- Tells a control circuit that a swinging arm has gone far enough, by pressing one of two roller-lever switches.
- Sits on the arm's shaft: 19.97 mm diameter with a flat 9 mm from the axis. The flat faces the way the arm points, which is the datum for angles.
- Switch rollers, 4.8 mm across and 5 mm wide, stand at ±102 degrees when the arm hangs. At rest their near side is 42.5 mm from the axis.
- Each must trip about 41 degrees from hanging, on its own side, and stay pressed to the hard stop at 103.
- Lift the roller 2.5 mm; more would damage the switch.
- Along the shaft 22 mm is free between a circlip and a sensor ring.
- Speed up to 15 degrees a second, switch force only a few newtons. 150 a year.

A lobe opposite the arm reaches either switch after the same swing, so one cam serves both. Its middle starts 78 degrees from each roller.

The crest has a 45 mm radius, which lifts the roller from 42.5 mm by exactly 2.5. It spans 35 degrees either side. With the arm at 103 degrees the trailing edge stands at 68, still short of the roller at 78, so the switch stays pressed to the hard stop. Straight ramps run down to 39 mm radius at 47 degrees. They touch the roller at about 38 degrees of swing and have pressed it far enough to trip at about 41.

Only a switch lever loads it, so 10 mm aluminium does, laser-cut and tumbled smooth for the roller. The thickness covers the 5 mm roller with room for end play.

The 20 mm bore is reamed. An M5 set screw through the 20 mm radius hub bears on the shaft's flat and fixes the angle.

CAD program (FreeCAD, mm):

```python
"""Flexion cam."""

import math
import FreeCAD as App
import Part
from FreeCAD import Vector

X = Vector(1, 0, 0)
Z = Vector(0, 0, 1)


def around(radius, *angles):
    return [Vector(radius * math.cos(math.radians(a)), radius * math.sin(math.radians(a)), 0) for a in angles]


TAIL_SEAT = 20
FLEXION_CAM_THICK = 10
SHAFT_FLAT = TAIL_SEAT / 2 - 1  # clocks the flexion cam
FLEXION_HUB, FLEXION_LOBE, FLEXION_RAMP = 20, (45, 35), (39, 47)  # radius; radius and half angle of the dwell and of the ramps' feet

(lobe, dwell), (foot, ramp) = FLEXION_LOBE, FLEXION_RAMP
crest = around(lobe, 180 - dwell, 180, 180 + dwell)
feet = around(foot, 180 - ramp, 180 + ramp)
hub = around(FLEXION_HUB, -90, 0, 90)

outline = Part.Wire([
    Part.Arc(*crest).toShape(),
    *Part.makePolygon([crest[-1], feet[1], hub[0]]).Edges,
    Part.Arc(*hub).toShape(),
    *Part.makePolygon([hub[-1], feet[0], crest[0]]).Edges,
])
cam = Part.Face(outline).extrude(Z * FLEXION_CAM_THICK)

seat = Part.makeCylinder(TAIL_SEAT / 2, FLEXION_CAM_THICK)
screw = Part.makeCylinder(5 / 2, FLEXION_HUB - SHAFT_FLAT, Vector(FLEXION_HUB, 0, FLEXION_CAM_THICK / 2), X * -1)
cam = cam.cut(seat).cut(screw)

result = cam
Part.show(result)
```
